Between a pipette's thumb knob and its handle, a thin steel rod would be exposed. A stem must cover it, move with it and fill the hole in the handle's crown.

Depths are measured down from the rod's upper end, plunger at rest.

- Rod: hexagon, 4.0 mm across flats. Rings of 3.6 mm diameter, 0.7 mm wide, have their lower edges at 10 and 12.5 mm.
- Knob: its hub ends at 8 mm and is 8.2 mm across there, widening to 8.4 mm at its root. The hollow round the hub is 18.3 mm wide.
- Crown: a 13.6 mm hole, from about 27 to 30.5 mm.
- The rod goes down 15.5 mm and turns when the volume is set; the stem must not rub hard or leave the hole.
- Thumb force passes from knob to rod directly.
- 10,000 are needed yearly.
- It is wiped with 70% ethanol and autoclaved at 121 °C.

The stem has to stay in the crown's hole at rest, so it reaches 33.5 mm below the rod's end, 3 mm past the hole. It is 13.3 mm across at the bottom, which leaves 0.3 mm in the hole. From there it narrows by 0.8° a side to 12.5 mm, so the gap only opens as the plunger goes down, and the same taper releases it from the mould.

It is injection moulded in PP, which bears steam and ethanol. A hub with a hexagon 3.9 mm across flats and 6 mm long presses onto the 4.0 mm rod. The plastic springs back into the two rings and holds the stem in place.

Only this hub touches the rod. Below it the bore opens to about 10 mm, which keeps the outer wall near 1.5 mm. A 2 mm web joins hub and wall. It is thicker than the wall, so a shallow sink ring is likely outside it, 8 to 10 mm down. The knob's rim, at 9 mm, hides half of the ring, which never reaches the crown's hole. Above the web, a 4 mm deep cup takes the end of the knob's hub, so no rod shows between the two.

The part in OpenSCAD (millimetres):

```openscad
// Stem. Its origin lies at its lower end, 33.5 mm below the rod's upper end; z points up.
// KNOB_Z and STEM_Z are the heights of the knob's and the stem's lower ends above the handle's lower end.

$fn = 96;

DRAFT_WALL = 0.8;
DRAFT_BOSS = 2;
PRESS = 0.1;
KNOB_Z = 177;
STEM_D = 13;
STEM_Z = 152.5;
ROD_AF = 4;
FILLET = 0.5;
eps = 0.01;

web = KNOB_Z + 1 - STEM_Z;
top = KNOB_Z + 5 - STEM_Z;

// What a drafted wall moves in over this length.
function lean(length, taper) = abs(length) * tan(taper);

// Half section of the stem, with its inner corners filleted.
// It starts off the axis, inside the hexagon.
module section() {
    core = ROD_AF / 4;
    offset(r = -FILLET) offset(delta = FILLET)
        polygon([
            [core, web - 6],
            [6.8 / 2 - lean(4, DRAFT_BOSS), web - 6],
            [6.8 / 2, web - 2],
            [10.2 / 2 - lean(web - 2, DRAFT_WALL), web - 2],
            [10.2 / 2, 0],
            [(STEM_D + 0.3) / 2, 0],
            [(STEM_D + 0.3) / 2 - lean(top, DRAFT_WALL), top],
            [9.4 / 2, top],
            [9.4 / 2 - lean(top - web, DRAFT_BOSS), web],
            [core, web]
        ]);
}

module hexagon(across, z0, z1) {
    translate([0, 0, z0])
        linear_extrude(z1 - z0)
            circle(r = across / 2 / cos(30), $fn = 6);
}

difference() {
    rotate_extrude() section();
    hexagon(ROD_AF - PRESS, web - 6 - eps, web + eps);
}
```
